Two chain loops move the brush carriages of a voltage regulator. They run over four horizontal shafts, and a gear motor drives one of these through a third chain. A single part should serve as all four.

- Datum: the middle of the shaft's length.
- Bearings: bore 12 mm, width 8 mm, inner ring 17.1 mm outside. Their inward faces are at ±228 mm.
- Closed steel webs stand behind the bearings at ±240 mm.
- Sprockets: bore 15 mm, teeth at ±215 mm, M5 set screws at ±203 mm, each over a tooth gap. The two must stand tooth in line with tooth on every shaft, or the two loops pull against each other. The carriages are levelled as they are clamped to the chains.
- Motor sprocket, on the driven shaft only: bore 15 mm, teeth at +47 mm, set screw at +35 mm.
- Load: 4 N m from the motor, which at a sprocket radius of 24.4 mm is a chain pull of 164 N at +47 mm. 30 rpm, reversing.
- Indoors, dusty, unattended.
- 1200 a year.

The motor's chain pulls near the middle of a long span, so bending matters more than torque. Between bearing centres 464 mm apart, 164 N gives 164 × 185 × 279/464 = 18 N m. On 15 mm that is about 55 MPa at the flat beside it, which C45 bears easily.

I start from hard-chromed bar that measures 15 mm over its chrome, which fits the sprockets as it is, and turn only the ends to 12 mm. The shoulder locates the bearing and stays below its inner ring's 17.1 mm. Each journal is 9 mm long: 8 mm for the bearing and 1 mm for the 0.8 mm chamfer. At 474 mm overall, the shaft ends 3 mm short of either web.

Three flats, 10 mm long and 0.5 mm deep, take the set screws. Burrs then stay below the surface, and the sprockets still slide off. The flats lie in one line, which keeps the teeth of both chains in step as long as each set screw stands over a tooth gap. A stock sprocket may have it anywhere, so the sprockets must be ordered drilled that way. Chrome between the journals keeps off rust and leaves the bearing seats to size.

The part in OpenSCAD (millimetres):

```openscad
// Cross shaft. With a flat under the set screw of each sprocket.

$fn = 96;

BEAM_X = 240;
HUB_SCREW_Z = 12;
CHAIN_X = 215;
MOTOR_CHAIN_X = 47;
SHAFT_D = 15;
SHAFT_FLAT = 0.5;
FLAT_L = 10;
SHAFT_CHAMFER = 0.8;
BEARING_BORE = 12;
BEARING_W = 8;
HOUSING_T = 12;
SHAFT_SHOULDER = BEAM_X - HOUSING_T;
JOURNAL_L = BEARING_W + 1;
FLAT_ZS = [HUB_SCREW_Z - CHAIN_X, MOTOR_CHAIN_X - HUB_SCREW_Z, CHAIN_X - HUB_SCREW_Z];

module turned_shaft() {
    journal_r = BEARING_BORE / 2;
    end_z = SHAFT_SHOULDER + JOURNAL_L;
    rotate_extrude()
        polygon([
            [0, -end_z],
            [journal_r - SHAFT_CHAMFER, -end_z],
            [journal_r, -end_z + SHAFT_CHAMFER],
            [journal_r, -SHAFT_SHOULDER],
            [SHAFT_D / 2, -SHAFT_SHOULDER],
            [SHAFT_D / 2, SHAFT_SHOULDER],
            [journal_r, SHAFT_SHOULDER],
            [journal_r, end_z - SHAFT_CHAMFER],
            [journal_r - SHAFT_CHAMFER, end_z],
            [0, end_z]
        ]);
}

difference() {
    turned_shaft();
    for (z = FLAT_ZS)
        translate([0, SHAFT_D / 2, z])
            cube([SHAFT_D, 2 * SHAFT_FLAT, FLAT_L], center = true);
}
```
